- Carries and turns one driven track wheel of a small robot; 80 a year.
- Positions in mm outward from the inner bearing's inner face:
  - 0 to 7: bearing, 15 bore, its outer ring free to float
  - 11.5 to 21.5: gear, 14 bore, with a 5 × 5 × 10 parallel key
  - 21.5 to 25.5: spacer, 14 bore
  - 25.5 to 33.5: bearing, 12 bore, fixed in the housing
  - 33.5 to 46: seal sleeve, 12 bore
  - 46 to 60.2: wheel, bored 10 square with its corners rounded to 12; a set screw bears on one flat
- An M6 screw with a washer on the wheel's outer face, at 60.2, must clamp the row from wheel to gear.
- Peak torque 11 N·m. Belt and weight pull 263 N at 54.75; turning adds 116 N sideways at a radius of 62.5.
- Greased inside, splashed at the wheel end.

Bending is worst at the outer bearing: 263 N × 25.25 mm + 116 N × 62.5 mm = 13.9 N·m. On 12 mm diameter that is 82 MPa, with 32 MPa of torsion. 42CrMo4 takes this easily. The axle is turned, and its seats are ground.

Diameters fall outward from a 17 mm shoulder, so everything from gear to wheel slides on from one end and one screw clamps it. The 14 mm seat stops 0.5 mm short of the outer bearing, so the spacer reaches the inner ring. The axle ends 0.5 mm below the washer's seat for the same reason: the screw pulls on the wheel and not on the axle's own end.

The inner seat is 15.01 mm, a light press. The other seats are 0.02 mm under size and slide.

Four flats, 9.9 mm apart, carry the wheel's torque, while the round left at their corners centres it. The keyway is 3 mm deep. The end is tapped M6, 12 mm deep.

CAD program (FreeCAD, mm):

```python
"""Drive axle. Its inner end lies on z = 0, 0.5 inward of the inner bearing's inner face, and z points out to the wheel.
The X values count from the robot's middle, where that face is at 76. The functions also serve the undriven front axle."""

import FreeCAD as App
import Part
from FreeCAD import Vector

LEAD = 0.5  # lead-in of bores, spigots and shaft ends
FORK_X = 76
CHEEK_X = 117
WHEEL_X = 121
WHEEL_W = 19
DISH_DEEP = 0.8
WASHER_SEAT_DEEP = 3
HUB_Z = 1
SQUARE, SQUARE_PLAY = 10, 0.1  # across the flats of the drive wheel's bore, which carry the torque; its round corners centre it
WASHER_Z = WHEEL_W - DISH_DEEP - WASHER_SEAT_DEEP
WALL_BEARING = (15, 28, 7)  # 6902: the inner one, whose outer ring floats; bore, outside, width
AXLE_BEARING = (12, 28, 8)  # 6001: the outer one, fixed in the housing; a front axle has the same
SEAL_SEAT = 7.5
DRIVE_AXLE_X, FRONT_AXLE_X = 75.5, 84.5
SHOULDER_D = 17
GEAR_SEAT = 14
SLIP = 0.02
BEARING_PRESS = 0.01
FRONT_SHOULDER_D, AXLE_THREAD = 16, 12
KEY = (10, 5, 3, 2.3)  # DIN 6885: length, side, depth in the shaft, depth in the hub
BEARING_X = CHEEK_X - SEAL_SEAT - AXLE_BEARING[2]
AXLE_END_X = WHEEL_X + WASHER_Z - LEAD
FLAT_R, FLAT_L = (SQUARE - SQUARE_PLAY) / 2, WASHER_Z - HUB_Z
GEAR_X = 87.5
GEAR_W = 10


def axle_steps(driven):
    """The diameters of an axle from its inner end out, each with the length at which it ends."""
    if driven:
        start, steps = DRIVE_AXLE_X, [(WALL_BEARING[0] + BEARING_PRESS, FORK_X + WALL_BEARING[2]), (SHOULDER_D, GEAR_X), (GEAR_SEAT - SLIP, BEARING_X - LEAD)]
    else:
        start, steps = FRONT_AXLE_X, [(AXLE_BEARING[0] + BEARING_PRESS, FRONT_AXLE_X + AXLE_BEARING[2]), (FRONT_SHOULDER_D, BEARING_X)]
    return [(d, x - start) for d, x in [*steps, (AXLE_BEARING[0] - SLIP, AXLE_END_X)]]


def axle_flats(driven):
    """A drive axle ends in a square, a front axle in one flat for the set screw."""
    return 4 if driven else 1


def plain_axle(driven):
    cylinders = []
    start = 0
    for d, end in axle_steps(driven):
        cylinders.append(Part.makeCylinder(d / 2, end - start, Vector(0, 0, start)))
        start = end
    axle = cylinders[0].multiFuse(cylinders[1:]).removeSplitter()
    ends = [e for e in axle.Edges if min(abs(e.CenterOfMass.z), abs(e.CenterOfMass.z - end)) < 1e-4]
    axle = axle.makeChamfer(LEAD, ends)
    axle = axle.cut(Part.makeCylinder(6 / 2, AXLE_THREAD, Vector(0, 0, end - AXLE_THREAD)))
    flat = Part.makeBox(SQUARE, SQUARE, FLAT_L, Vector(FLAT_R, -SQUARE / 2, end - FLAT_L))
    count = axle_flats(driven)
    for i in range(count):
        axle = axle.cut(flat.rotated(Vector(0, 0, 0), Vector(0, 0, 1), i * 360 / count))
    return axle


blank = plain_axle(True)

x, z = GEAR_SEAT / 2 - KEY[2], GEAR_X + GEAR_W / 2 - DRIVE_AXLE_X
r = KEY[1] / 2
straight = KEY[0] / 2 - r
a, b = Vector(x, -r, z - straight), Vector(x, -r, z + straight)
c, d = Vector(x, r, z + straight), Vector(x, r, z - straight)
slot = Part.Wire([
    Part.LineSegment(a, b).toShape(),
    Part.Arc(b, Vector(x, 0, z + KEY[0] / 2), c).toShape(),
    Part.LineSegment(c, d).toShape(),
    Part.Arc(d, Vector(x, 0, z - KEY[0] / 2), a).toShape(),
])
keyway = Part.Face(slot).extrude(Vector(KEY[1], 0, 0))

result = blank.cut(keyway).removeSplitter()
Part.show(result)
```
